Five cords that close a robotic hand pass from its hollow palm into a hollow forearm. Something at the wrist must keep them apart and clear of the wrist screws. Datum: middle of the joint face, x across.

- Forearm side: an opening 68.2 mm wide and 6 mm high.
- Palm side: the same width but 21.5 mm high, crossed by upright ribs 1.2 mm thick at x −24, −11, 1, 12 and 23.5, which end at the joint face. Above the joint a tongue of the palm lies on the forearm; its underside is 8 mm above the middle of the opening.
- Cords: 1.6 mm braid, crossing at x −30.5, −16.5, 7.5, 17 and 30. On the palm side they arrive up to about 16° off straight; on the forearm side they run on to their anchors, up to about 5° off straight.
- Each cord slides under up to 4.2 N and presses sideways with about 1 N.
- It is fitted to the palm first, and palm and guide then enter the forearm together.
- Ten a year, for dry rooms.

The forces are tiny; smooth holes in the right places matter. I print a solid PLA bar, 67.8 × 5.6 × 7.5 mm, which leaves 0.2 mm all round in the opening. It stands on its forearm end in the printer, so the five eyes are built as circles and come out round.

The eyes are 2.8 mm for the 1.6 mm cord. Their mouths on the palm side have a 0.6 mm chamfer, because there the cords bend most over the edge. On the forearm end cords bend too, by up to about 5°, and would rub on a square edge; there a 0.3 mm chamfer is enough.

Five slots, 1.6 mm wide and 4 mm deep, let the bar straddle the ribs. They set its sideways place and give the glue some area. They leave its height free, and a bar glued more than 0.2 mm too high or too low won't enter the forearm. So the bar is pressed against a 5.2 mm spacer on the underside of the palm's tongue until the glue sets (8 mm less half the bar's 5.6 mm). The spacer is a strip of the forearm top's own 5 mm plywood with two slips of 0.1 mm paper. Glue goes only into the slots, so that the spacer draws out afterwards. The remaining 3.5 mm is uncut, joins the fingers of the bar and enters the forearm. A 0.3 mm chamfer on that end helps it find the opening.

The part in CadQuery (millimetres):

```python
"""Cord guide. A bar with five eyes, standing on the end that enters the forearm; the joint face is at z = 3.5."""

import cadquery as cq

PLY = 5  # 5 mm birch plywood; each sheet is gauged before it is cut, and sanded down to size if it is over
WIDTH = 89
INNER = WIDTH - 2 * PLY
MIDDLE_Z = 104.4
UPPER_Z = 143
ARM_WIDTH, ARM_HEIGHT = INNER - 0.8, UPPER_Z - MIDDLE_Z - PLY - 0.6  # with running play
ARM_INNER = ARM_WIDTH - 2 * PLY
ARM_Z = MIDDLE_Z + PLY
ARM_TOP = ARM_Z + ARM_HEIGHT
DECK_Z = 126.4
LANES = {"Index": (17, 18.5), "Middle": (7.5, 7), "Ring": (-16.5, -4.5), "Little": (-30.5, -16), "Thumb": (30, 30)}  # x of the eye and of the anchor
GUIDE_LAP, GUIDE_SPIGOT, GUIDE_CHAMFER = 4, 3.5, 0.6  # the bar with the eyes straddles the palm's ribs and enters the forearm
RIB = 1.2
RIBS = (-24, -11, 1, 12)
STUB_X = 23.5
GAP = 0.4
CORD_WAY_D = 2.8

length, high = GUIDE_SPIGOT + GUIDE_LAP, ARM_TOP - DECK_Z - 2 * PLY
guide = (
    cq.Workplane("XY")
    .box(ARM_INNER - GAP, high - GAP, length, centered=(True, True, False))
    .faces(">Z")
    .workplane()
    .pushPoints([(x, 0) for x, _ in LANES.values()])
    .hole(CORD_WAY_D)
)
guide = guide.faces("<Z").edges().chamfer(GUIDE_CHAMFER / 2)  # the forearm end: its outline and its eyes
guide = guide.faces(">Z").edges("%CIRCLE").chamfer(GUIDE_CHAMFER)

ribs = (
    cq.Workplane("XY")
    .workplane(offset=GUIDE_SPIGOT)
    .pushPoints([(x, 0) for x in (*RIBS, STUB_X)])
    .rect(RIB + GAP, high)
    .extrude(GUIDE_LAP)
)
guide = guide.cut(ribs)  # leaves the height free: glue against a 5.2 mm spacer under the palm's tongue

result = guide
```
